On the wheels of a robotic mower the rubber tyre could creep off the open, outer end of its plastic rim when the machine turns on the spot, and this visible part keeps it there, in sun and mud. From the rim's end face, where the rim is 194.6 mm across inside and 199.8 outside, the tyre has a ledge at the same level out to 206 mm; a cover disc, 181 mm across and 2.6 mm thick, is fitted last, its back 0.4 mm outside that face, on four 8 mm bosses on a 160 mm circle. Nothing may stand out more than 3 mm, and 80,000 are needed a year.

Since the cover disc goes on last, it can hold this part too, and I need no screws of its own. The ring has a stepped section with three jobs.

Its outer flange, 205.6 mm across and 3 mm thick, lies on the rim's end and overlaps the tyre's ledge by 2.9 mm all round, which stops the tyre. Under it eight ribs, 1.5 mm thick and 193.2 mm across their ends, drop 2.4 mm into the rim and centre the ring with 0.7 mm of play on each side. An inner lip, with a bore of 174 mm, lies under the cover disc's edge by 3.5 mm, so the disc traps it; the bore clears the disc's bosses by 3 mm. Lip and disc only touch, with no squeeze, so moulding tolerances can leave the ring a few tenths of a millimetre loose, but it can't come out.

The outer face ends flush at the permitted 3 mm. I mould it in ASA because it is seen and stands in the sun. The plastic enters on the hidden back, so no gate mark shows and no stub touches the rubber.

A full shoulder in place of the ribs would make the ring too thick between lip and flange: 5.4 mm, against 3 mm in the flange, which would leave a sink mark all round the visible face. So the back is cut away outside a diameter of 188 mm, up to the level of the flange's underside, which leaves a 2.9 mm wall. The ribs are half as thick as the flange, the usual limit behind a face that is seen.

The model, in FreeCAD:

```python
"""Wheel ring. Holds the tyre's bead on the rim.

The wheel's axis is z, and +z points outward; the rim's end face lies at z = 250, the ring's outer face at z = 253.
"""

import math
import FreeCAD as App
import Part
from FreeCAD import Vector


def outline(points):
    """A closed wire through the points (r, z[, corner radius]) in the XZ plane, with rounded corners."""
    corners = []
    for k, p in enumerate(points):
        a, b, c = (Vector(q[0], 0, q[1]) for q in (points[k - 1], p, points[(k + 1) % len(points)]))
        if len(p) > 2:
            radius = p[2]
            u, v = (a - b).normalize(), (c - b).normalize()
            half = u.getAngle(v) / 2
            reach = radius / math.tan(half)
            middle = b + (u + v).normalize() * (radius / math.sin(half) - radius)
            corners.append((b + u * reach, middle, b + v * reach))
        else:
            corners.append((b,))
    edges = []
    for here, there in zip(corners, [*corners[1:], corners[0]]):
        if len(here) == 3:
            edges.append(Part.Arc(*here).toShape())
        edges.append(Part.LineSegment(here[-1], there[0]).toShape())
    return Part.Wire(edges)


def turned(points):
    """An outline in radius and z (r, z[, corner radius]), revolved about the z axis."""
    return Part.Face(outline(points)).revolve(Vector(0, 0, 0), Vector(0, 0, 1), 360)


RIM_R = 100
WHEEL_Z = (197, 253)
FACE_R = 90.5

z = WHEEL_Z[1]
# One of the ribs that centre the ring in the rim, from its tip to its root in the flange
sections = []
for r, w, level in ((RIM_R - 3.5, 0.7, z - 5.4), (RIM_R - 3.4, 0.75, z - 2.9)):
    sections.append(Part.makePolygon([
        Vector(FACE_R + 2.5, -w, level),
        Vector(r, -w, level),
        Vector(r, w, level),
        Vector(FACE_R + 2.5, w, level),
        Vector(FACE_R + 2.5, -w, level),
    ]))
rib = Part.makeLoft(sections, True, True)

# The back is cut away outside the lip's wall, so that the visible face doesn't sink
ring = turned([
    (FACE_R + 0.6, z),
    (RIM_R + 2.8, z, 0.8),
    (RIM_R + 2.8, z - 3),
    (FACE_R + 3.5, z - 3, 0.5),
    (FACE_R + 3.4, z - 5.4),
    (FACE_R - 3.5, z - 5.4),
    (FACE_R - 3.5, z - 2.6),
    (FACE_R + 0.6, z - 2.6),
])
ribs = [rib.rotated(Vector(0, 0, 0), Vector(0, 0, 1), 45 * k) for k in range(8)]

result = ring.fuse(ribs).removeSplitter()
Part.show(result)
```
